Six rollers keep a cantilever hoist upright by pressing sideways on its painted steel rails. Design the roller.

- It turns on a fixed upright pin whose axis is 28 mm from the rail's face. An eccentric on the pin shifts this by 1.5 mm.
- A sealed ball bearing, 15 × 35 × 11 mm, sits on the pin against a collar 21 mm across. The collar's end is 13 mm from the supporting shelf.
- A rubber sealing cap for a 35 mm bore, 7 mm deep, closes the roller's free end.
- Side plates stand 60 mm apart around four of the rollers, and there is 63 mm of height above their shelves. The other two hang upside down under a shelf, with no side plates.
- Load: up to 0.9 kN, half a rail's 1.5 kN plus the swing of the load in braking. Speed: 0.36 m/s.
- It works in wet, corrosive air with no lubrication, and must not wear through the rail's paint quickly.
- 120 a year.

Acetal suits a wheel that runs dry on paint: it does not rust, and it is softer than the rail. At 120 a year it is turned from 60 mm bar, since a mould would not pay.

The pin's distance from the rail gives the 56 mm diameter. The tread is 27 mm wide and starts 5 mm from the shelf. The bearing's middle then falls at 13.5 mm, halfway along the tread, so the load does not tilt the ring.

From the shelf side a 30 mm bore runs 8 mm deep. It clears the collar by 4.5 mm all round and leaves a ledge 2.5 mm high for the outer ring. The seat is 34.92 mm, a light press. A plastic seat can creep, so a groove 37 mm across takes a circlip behind the bearing. The same bore runs on to hold the cap.

Tread and seat are cut in one chucking, which keeps them concentric. About 10 mm of wall remains between them.

The part in CadQuery (millimetres):

```python
"""Guide roller. Origin on its axis at the end toward the shelf, 5 from the shelf; z runs to the free end."""

import cadquery as cq

CIRCLIP = {15: (14.3, 1, 2.2, 3.6), 16: (15.2, 1, 2.2, 3.7), 25: (23.9, 1.2, 3, 4.4), 30: (28.6, 1.5, 3.5, 5), 35: (37, 1.5, 3.4, 5.4), 52: (55, 2, 4.7, 6.7)}  # DIN 471, from 35 DIN 472; groove, thickness, back, lug
BEARING = {6202: (15, 21.4, 35, 11), 6205: (25, 33.6, 52, 15)}  # bore, inner ring, outside, width
ROLLER_D, ROLLER_W, ROLLER_OFF, PIN_COLLAR = 56, 27, 5, 13


def groove(d, z, way=1):
    """The groove of a circlip that bears at z and lies toward way."""
    floor, t = CIRCLIP[d][:2]
    return d, floor, z if way > 0 else z - t - 0.1, t + 0.1


ACETAL_SEAT = BEARING[6202][2] - 0.08  # bearing 6202, pressed in
ROLLER_SEAT, PIN_CLIP = PIN_COLLAR - ROLLER_OFF, PIN_COLLAR + BEARING[6202][3]

# (diameter, z) outlines
outer = [(ROLLER_D - 2, 0), (ROLLER_D, 1), (ROLLER_D, ROLLER_W - 1), (ROLLER_D - 2, ROLLER_W)]
bore = [(30, 0), (30, ROLLER_SEAT), (ACETAL_SEAT, ROLLER_SEAT), (ACETAL_SEAT, ROLLER_W - 0.5), (36, ROLLER_W)]
_, floor, z, width = groove(35, PIN_CLIP - ROLLER_OFF)

body = (
    cq.Workplane("XZ")
    .polyline([(d / 2, h) for d, h in [*outer, *reversed(bore)]])
    .close()
    .revolve(360, (0, 0, 0), (0, 1, 0))
)
body = body.cut(cq.Workplane("XY", origin=(0, 0, z)).circle(floor / 2).extrude(width))

result = body
```
